Four posts rise through the floor of a shaking incubator, each carrying an idle crank that supports a table corner. Heights are in mm from the top of the steel plate under the floor.
- Plate: 6.35 thick, with a 9 hole for an M8 screw from below. The post must be able to shift by 0.5 before it is tightened.
- Floor: a hole narrowing from 35 to 34, and a level seat at 25.
- O-ring: 36 bore, 5 cord, squeezed to 4 between seat and post.
- Crank: its 10 journal runs in two bearings of 10 × 26 × 8, from 44 to 60. Its disc turns above 62.
- Load: 120 N downward, 12.5 off the post's axis.
- Spills: up to 30 high. None may get below the floor.
- Surroundings: 65 °C, detergent, 70% ethanol.
- Production: 2400 a year.

A spill must find no way down, so the post is solid in the middle. The bearing bore ends at 41 mm and the M8 hole from below at 26 mm, with 15 mm of metal between. 

I turn it from 6061 and anodise it against cleaning liquids. The 30 mm shank stands on the plate, so the flange's underside is always at 29 mm and squeezes the O-ring to 4 mm whatever the screw's torque. A short 36 mm step centres the ring. In the floor hole the shank has 2 mm all round, more than the 0.5 mm it has to shift.

The load off the axis tilts the crank with 120 × 12.5 = 1500 N mm. On bearings 8 mm apart that is 188 N each, light for 5 mm of wall. The bore is 26.02 mm, so the post slides over bearings already pressed on the crank and is fixed with retaining compound.

The model, in OpenSCAD:

```openscad
// Corner post.

$fn = 96;
eps = 0.01;

FLOOR_T = 25;
CORE_HOLE = 6.8;
TAP = 20;  // depth of blind threads
FIT = 0.01;
CORNER_BEARING = [10, 26, 8];
CORNER_SEAT = CORNER_BEARING[1] / 2 + FIT;
POST_BEARING_Z = 44;
POST_D = 36;
POST_SHANK = 30;
POST_FLANGE = 52;
CORD_GAP = 4;
FLANGE_H = FLOOR_T + CORD_GAP;

// Half sections as [radius, z, chamfer]
POST_OUT = [
    [POST_SHANK / 2, 0, 0.5],
    [POST_SHANK / 2, FLOOR_T + 0.8, 0],
    [POST_D / 2, FLOOR_T + 0.8, 0.3],
    [POST_D / 2, FLANGE_H, 0],
    [POST_FLANGE / 2, FLANGE_H, 0.5],
    [POST_FLANGE / 2, 34, 1],
    [POST_D / 2, 34, 0],
    [POST_D / 2, 60, 1]
];
POST_IN = [
    [CORNER_SEAT, 60, 0.5],
    [CORNER_SEAT, POST_BEARING_Z, 0],
    [10, POST_BEARING_Z, 0],
    [10, 41, 0],
    [0, 41, 0]
];

function xy(p) = [p[0], p[1]];

// The point at distance c from p on the way to q.
function toward(p, q, c) = xy(p) + c * (xy(q) - xy(p)) / norm(xy(q) - xy(p));

// The closed half section of a turned piece, with its corners chamfered.
function outline(ring) = let (n = len(ring)) [
    for (i = [0 : n - 1])
        let (p = ring[i], before = ring[(i + n - 1) % n], after = ring[(i + 1) % n])
        for (q = p[2] > 0 ? [before, after] : [after])
            toward(p, q, p[2])
];

module turned(ring) {
    rotate_extrude()
        polygon(outline(ring));
}

// A blind thread under the origin, with its deeper core hole.
module tapped(d, core_d, depth) {
    core = core_d / 2;
    end = -depth - d / 2;
    tip = end - 0.6 * core;
    rotate_extrude()
        polygon([
            [0, tip], [0.01, tip], [core, end], [core, -depth],
            [d / 2, -depth], [d / 2, eps], [0, eps]
        ]);
}

difference() {
    turned(concat(POST_OUT, POST_IN, [[0, 0, 0]]));
    rotate([180, 0, 0])
        tapped(8, CORE_HOLE, TAP);
}
```
